Fingers must be kept out of the chain beside a driven wheel on a slow indoor tractor. The datum is the wheel's axle where it leaves the outer face of an 8 mm side plate. The chain passes round the wheel's sprocket within 44 mm of the axle, between 9 and 22 mm out from the plate, and runs to a motor, ahead of the axle on one wheel and behind it on the other. The turning tyre, 150 mm in diameter, begins 24 mm out. On the motor's side, a separate cover takes over 62 mm from the axle. The plate's top edge lies 50 mm above the axle and has M4 threads 20 mm ahead of and behind it, in the middle of the plate's thickness. The part is fitted before the wheel, and the floor is 75 mm below the axle. Yearly need: 300.

The space is a slot between a fixed plate and a turning tyre, so the guard is a narrow band around the sprocket, open toward the motor. It spans 1 to 22.5 mm from the plate: that covers the chain's full width and leaves 1.5 mm to the tyre. A band that starts 7 mm out covers the chain's width too, but doesn't keep fingers out: underneath and on the side away from the motor, where no lip closes it, it leaves a 7 mm slot open along the plate, and the chain runs less than 9 mm behind its mouth. ISO 13857 asks for 20 mm behind a slot of that width, but for only 2 mm behind one of up to 4 mm.

The cover does start 7 mm out, because its round end passes over the motor's screw heads, which stand 5.6 mm off the plate. That leaves the same slot beside the chain, so the cover's designer is asked to bring its rim within 4 mm of the plate everywhere but over those heads.

The inner face lies 50 mm from the axle, about 6 mm clear of the links. With a 2.5 mm wall the band's underside is still 22.5 mm above the floor. Its open end stops 61.5 mm from the axle, half a millimetre short of the cover.

A flat lip reaches inward over the plate's top edge and takes two M4 screws from above, where a driver can get at them. The lip stays flat where the band curves away, which in steel would need a slit or a weld. Sintered in PA12 they are simply one piece, with no tool to pay for at 300 a year.

The part in CadQuery (millimetres):

```python
"""Chain guard. Stands in the gap between wheel and side plate; its origin lies on the axle, in the plate's outer face."""

import cadquery as cq

CLEAR = {3: 3.4, 4: 4.5, 5: 5.5, 6: 6.6, 8: 9, 10: 11}  # clearance holes
PLATE_T = 8
WHEEL_D = 150
AXLE_Z = WHEEL_D / 2
FRAME_TOP = 125
CHAIN_PITCH = 9.525
MOTOR_Y = 10 * CHAIN_PITCH
CASE_R, CASE_T, CASE_SPLIT = FRAME_TOP - AXLE_Z, 2.5, 62  # chain guard and cover, which part this far from the axle
CASE_GAP = 1  # from the side plate to the band's inner edge, too narrow for a finger
CASE_LOW = 22.5
CASE_SCREWS_Y = (-MOTOR_Y - 24, -MOTOR_Y + 24, -20, 20)


def lap(start, end, screws):
    """The lip by which a chain guard or cover is screwed to the side plate's top edge."""
    return (
        cq.Workplane("XY", origin=(-PLATE_T - 1, start, CASE_R))
        .box(CASE_GAP + PLATE_T + 1, end - start, CASE_T, centered=False)
        .edges("|Z and <X")
        .fillet(3)
        .faces(">Z")
        .workplane(origin=(0, 0, 0))
        .pushPoints([(-PLATE_T / 2, y) for y in screws])
        .hole(CLEAR[4])
    )


start = 0.5 - CASE_SPLIT
outer = CASE_R + CASE_T
band = (
    cq.Workplane("YZ")
    .workplane(offset=CASE_GAP)
    .moveTo(start, CASE_R)
    .lineTo(0, CASE_R)
    .threePointArc((CASE_R, 0), (0, -CASE_R))
    .lineTo(start, -CASE_R)
    .lineTo(start, -outer)
    .lineTo(0, -outer)
    .threePointArc((outer, 0), (0, outer))
    .lineTo(start, outer)
    .close()
    .extrude(CASE_LOW - CASE_GAP)
)

result = band.union(lap(start, CASE_SCREWS_Y[3] + 7, CASE_SCREWS_Y[2:]))
```
